Road dirt, salt water and brake dust must be kept out of the bearing of a parking-brake shaft, which turns 30° in a cast housing at −40 to 120 °C; there is no pressure, but brake fluid may be spilt on it. Measured from the housing's flat outer face, a round recess 22 mm across and 3 mm deep surrounds the 14.97 mm shaft, and a flat lever that turns with the shaft has its near face 3.5 mm above and covers at least 11.5 mm of radius all round. The seal goes in before the shaft, nothing else stands within 17 mm of the shaft's axis, its drag must be small beside a return torque of about 1 N·m, and 50,000 are needed a year.

Dirt can come in along the shaft or under the lever, so one moulded ring carries a lip for each. EPDM stands brake fluid, water and the cold.

The body is 22.3 mm across, so the 22 mm recess squeezes it by 0.15 mm a side and holds it without glue. Its nose is tapered to start the press. A 25 mm flange lands on the housing's face and sets the depth.

The inner lip has a 14.4 mm bore, so it presses on the shaft by about 0.29 mm a side. The outer lip flares away from the shaft and stands 4.1 mm above the face. The lever, at 3.5 mm, bends it by 0.6 mm. It is only 1 mm wide at the tip, which keeps the drag low. The thicker rim beside it stays 0.97 mm below the lever and never rubs.

Both lips are coated with silicone grease before the shaft goes in; mineral grease would swell EPDM. By a rough sum the inner lip, which has solid rubber behind it, presses with 45 N at 7.5 mm from the axis, and the outer one with 25 N at 11 mm. Dry, with a friction of 0.7, they would take 0.43 N·m of the 1 N·m return torque; greased, at 0.2, they take about 0.12 N·m.

The mould parts at the flange's shoulder.

The part in FreeCAD (millimetres):

```python
"""Cam boot. One lip runs on the shaft, and a thin one presses 0.6 on the lever.

z = 0 is the recess's floor, 3 below the housing's face, and z points out to the lever.
HOUSING_FACE and LEVER_Z are both measured from one point on the shaft's axis, deeper in the housing.
"""

import FreeCAD as App
import Part
from FreeCAD import Vector

HOUSING_FACE = 15.5
RECESS_D, RECESS_DEPTH = 22, 3
LEVER_Z = 19
RECESS_FLOOR = HOUSING_FACE - RECESS_DEPTH

r, lever = RECESS_D / 2 + 0.15, LEVER_Z - RECESS_FLOOR

points = [Vector(x, 0, z) for x, z in [
    (8, 0), (r - 0.5, 0), (r, 0.8), (r, RECESS_DEPTH), (12.5, RECESS_DEPTH), (12.5, lever - 0.7), (10.4, lever - 1.2), (11.2, lever + 0.6), (10.2, lever + 0.6),
    (8.5, RECESS_DEPTH + 1), (7.2, RECESS_DEPTH), (7.2, RECESS_DEPTH - 1)]]
profile = Part.Face(Part.makePolygon(points + [points[0]]))
boot = profile.revolve(Vector(0, 0, 0), Vector(0, 0, 1), 360)

rim = [e for e in boot.Edges
       if isinstance(e.Curve, Part.Circle) and abs(e.Curve.Center.z - (lever - 0.7)) < 1e-4]
result = boot.makeFillet(1, rim)
Part.show(result)
```
